- One half of a toy robot's left foot, on the side toward the other foot. It holds two rollers and a pawl.
- Datum: x 0 in the foot's middle, with this half toward −x; y 0 under the hip, toe toward −y; z 0 on the floor. Millimetres.
- Rollers: 11 across and 14 wide, centred on x 0, at y −29.6 and 27.5. Pawl pin at y −22.3, z 10.7. All three pins are 2 × 20.
- The other half's bosses, 4.4 across, end at x −8 (y −34.8, z 12.5) and at x −2 (y −2, z 10). They take 2.3 × 8 tapping screws driven from this side.
- The shin ends at z 29. Inside it a 3 wide gap, centred on x 0, clamps the foot; two spigots, 4 across, stand in it at y ±9, z 38, from its +x face to x −0.9.
- The other foot's middle is 50 away and slides past.
- A held leg pushes the foot with 16 N in mid-stroke, fore or aft.
- 100,000 a year.

Everything that turns in the foot is held between two shells, so this half carries one end of each pin. Three posts end 7.2 mm from the middle, which leaves the rollers 0.2 mm of end play a side. Their blind holes are 3 mm deep and trap the pins without clips.

The sole reaches 21.5 mm out, which leaves 7 mm between the feet. It rides 1.5 to 2.1 mm off the floor, with openings for the tyres, and a low heel runs round the rear roller to y 35.

The front screw's tube is 7.1 mm across and would foul the tyre if it passed over it. It starts at x −7.2, just beside the tyre, and takes the other half's slimmer boss there.

Above the instep stands half of the ankle's tongue, 1.5 mm thick and 27 mm wide, with 4.2 mm holes for the shin's spigots. ABS with 1.2 mm walls, moulded with its pull along x, forms all of this without slides.

The part in FreeCAD (millimetres):

```python
"""Left foot inner."""

import math
import FreeCAD as App
import Part
from FreeCAD import Vector

WALL = 1.2  # of the shell
RIB_DRAFT = math.tan(math.radians(0.7))  # ribs, bosses and bores
PIN_D = 2
END_PLAY = 0.2
CLEAR_R, BOSS_R, WELL_R, TUBE_R, WELL_FLOOR = 1.25, 2.2, 2.4, 3.55, 1.6
INNER = -1
INWARD = Vector(-1, 0, 0)
ANKLE_SCREWS = [(-9, 38), (9, 38)]
SOLE = [(0, -41, 26, 1.5, 19), (11, -40.7, 24.5, 1.8, 18.7), (21.5, -29, -7, 2.1, 18.4)]
HEEL = [(0, 14, 35, 1.7, 13.2), (8.8, 14.2, 34.7, 1.92, 13), (11.5, 15, 29.6, 2, 12.9)]  # round the rear roller
INSTEP = [
    [(0, -39.5, 23.5, 28.8), (6.5, -39.2, 23.2, 28.6)],
    [(0, -38.6, 22, 28.1), (10.7, -38, 21, 27.8)],
    [(0, -37, 15, 27.4), (11.8, -36.5, 14, 27.1), (15.5, -33.6, 7, 26.8)],
    [(0, -33, 4, 26.4), (16.3, -31.8, 2.5, 26), (19.8, -28.5, -6, 24.3)],
]
FOOT_SCREWS, ANKLE_T, TONGUE_Z = [(-8, -34.8, 12.5), (-2, -2, 10)], 1.5, (27.7, 42.7)
ROLLER_Y = (-29.6, 27.5)
ROLLER_R = 5.5
ROLLER_HALF = 7
AXLE_L = 20
PAWL_AT = (7.3, 5.2)
PAWL_BACK = 1.3
PAWL_W = 2.4
PAWL_LIFT = 15
PAWL_STOP_R = 1.1


def polar(at, radius, angle):
    return (at[0] + radius * math.cos(math.radians(angle)), at[1] + radius * math.sin(math.radians(angle)))


def bearing_of(a, b):
    return math.degrees(math.atan2(b[1] - a[1], b[0] - a[0]))


def turned(profile, at):
    """A body of revolution from (radius, height) points, closed to its axis, which runs inward from at."""
    ring = [(0, profile[0][1]), *profile, (0, profile[-1][1])]
    face = Part.Face(Part.makePolygon([Vector(r, 0, h) for r, h in ring + ring[:1]]))
    body = face.revolve(Vector(0, 0, 0), Vector(0, 0, 1), 360)
    turn = App.Rotation(Vector(0, 0, 1), INWARD) * App.Rotation(Vector(0, 0, 1), 37)
    body.Placement = App.Placement(Vector(*at), turn)
    return body


def post(radius, at, length, draft=RIB_DRAFT):
    """A round post that has this radius at its tip and grows toward its root."""
    return turned([(radius, 0), (radius + length * draft, length)], at)


def contour(y, z, inset, radius, x):
    """A rectangle with round corners between the limits in y and z, moved in by inset."""
    points = [(y[0], z[0]), (y[1], z[0]), (y[1], z[1]), (y[0], z[1])]
    normals = [Vector(0, 1, 0), Vector(0, 0, 1), Vector(0, -1, 0), Vector(0, 0, -1)]
    corners = []
    for k, p in enumerate(points):
        nu, nv = normals[k], normals[(k + 1) % 4]
        mitre = nu + nv
        tip = Vector(x, p[0], p[1]) + mitre * inset
        r = radius[k] if isinstance(radius, (list, tuple)) else radius
        if r:
            r = max(r - inset, 0.25)
            centre = tip + mitre * r
            corners.append([centre - nu * r, centre - mitre * (r / math.sqrt(2)), centre - nv * r])
        else:
            corners.append([tip])
    edges = []
    for c, d in zip(corners, corners[1:] + corners[:1]):
        if len(c) > 1:
            edges.append(Part.Arc(*c).toShape())
        edges.append(Part.LineSegment(c[-1], d[0]).toShape())
    return Part.Wire(edges)


def drafted(y, z, tip, root, draft=RIB_DRAFT):
    """A rib, or the steel of a pocket: the outline at its tip, growing toward its root."""
    return Part.makeLoft([contour(y, z, 0, 0, tip), contour(y, z, -abs(root - tip) * draft, 0, root)], True, True)


def tube(at, length=40):
    return post(TUBE_R, Vector(*at) - INWARD * 0.8, length)


def socket(at):
    return turned([(BOSS_R + 0.4, -0.81), (BOSS_R + 0.1, -0.5), (BOSS_R + 0.08, 0)], at)


def well(at, floor=WELL_FLOOR, length=42, hole=CLEAR_R):
    return turned([(hole, -0.3), (hole, floor), (WELL_R, floor), (WELL_R + length * RIB_DRAFT, length)], at)


def foot_skin(depth):
    """A bevelled sole block under an instep that steps down in ribs; x = 0 is the foot's middle."""
    def stack(sections, radius):
        last = len(sections) - 1
        wires = []
        for k, (x, toe, heel, low, high) in enumerate(sections):
            trim = depth * 0.4 if k == last and last > 1 else 0
            back = depth * (1 if k == last else 0.4 if k > 0 else 0)
            wires.append(contour((toe + trim, heel - trim), (low, high), depth, radius, INNER * (x - back)))
        return Part.makeLoft(wires, True, True)

    ribs = [stack([(x, toe, heel, 6 + k, top) for x, toe, heel, top in rib], [0, 0, 7 - k, 13.5 - k])
            for k, rib in enumerate(INSTEP)]
    return stack(SOLE, 0.8).fuse([stack(HEEL, 0.8), *ribs]).removeSplitter()


def foot_notches():
    return [drafted((y - ROLLER_R + 0.2, y + ROLLER_R - 0.2), (0.5, 3.35), INNER * (ROLLER_HALF + 2 * END_PLAY), -INNER)
            for y in ROLLER_Y]


def foot_wells():
    return [well(at) for at in FOOT_SCREWS]


def foot_axles():
    return [(y, ROLLER_R) for y in ROLLER_Y] + [(ROLLER_Y[0] + PAWL_AT[0], ROLLER_R + PAWL_AT[1])]


def foot_half():
    face, rest = INNER * (ROLLER_HALF + END_PLAY), (-4.4, PAWL_BACK + PAWL_STOP_R + 0.04)
    pawl_stop = polar(foot_axles()[2], math.hypot(*rest), bearing_of((0, 0), rest) - PAWL_LIFT)  # keeps the pawl's arm from falling over backward in the other half, where it swings; in this half the post meets nothing
    inner = [tube(at, 30) for at in FOOT_SCREWS] + [post(2.05, (face, *at), 16) for at in foot_axles()]
    inner += [drafted((y - 1.6, y + 1.6), (1, ROLLER_R), face + INNER * 0.4, INNER * 24) for y in ROLLER_Y]
    inner.append(post(PAWL_STOP_R, (INNER * (ROLLER_HALF - PAWL_W), *pawl_stop), 19))
    room = foot_skin(WALL).cut(inner)

    # tongue that the shin clamps
    middle = sum(TONGUE_Z) / 2 + 0.7
    tongue = Part.Face(contour((-13.5, 13.5), TONGUE_Z, 0, 3, 0)).extrude(INWARD * ANKLE_T)
    window = Part.Face(contour((-5, 5), (middle - 4.5, middle + 4.5), 0, 2, 0)).extrude(INWARD * ANKLE_T)
    holes = [Part.makeCylinder(BOSS_R - 0.1, ANKLE_T, Vector(0, y, z), INWARD) for y, z in ANKLE_SCREWS]
    tongue = tongue.cut([window, *holes])

    shell = foot_skin(0).fuse(tongue).removeSplitter()
    shell = shell.cut(room)
    shell = shell.cut([socket(at) for at in FOOT_SCREWS])
    shell = shell.cut([turned([(PIN_D / 2 + 0.35, -0.1), (PIN_D / 2 + 0.06, 0.3), (PIN_D / 2 + 0.06, AXLE_L / 2 - ROLLER_HALF)], (face, *at))
                       for at in foot_axles()])
    shell = shell.cut(foot_notches() + foot_wells())
    return shell.removeSplitter()


result = foot_half()
Part.show(result)
```
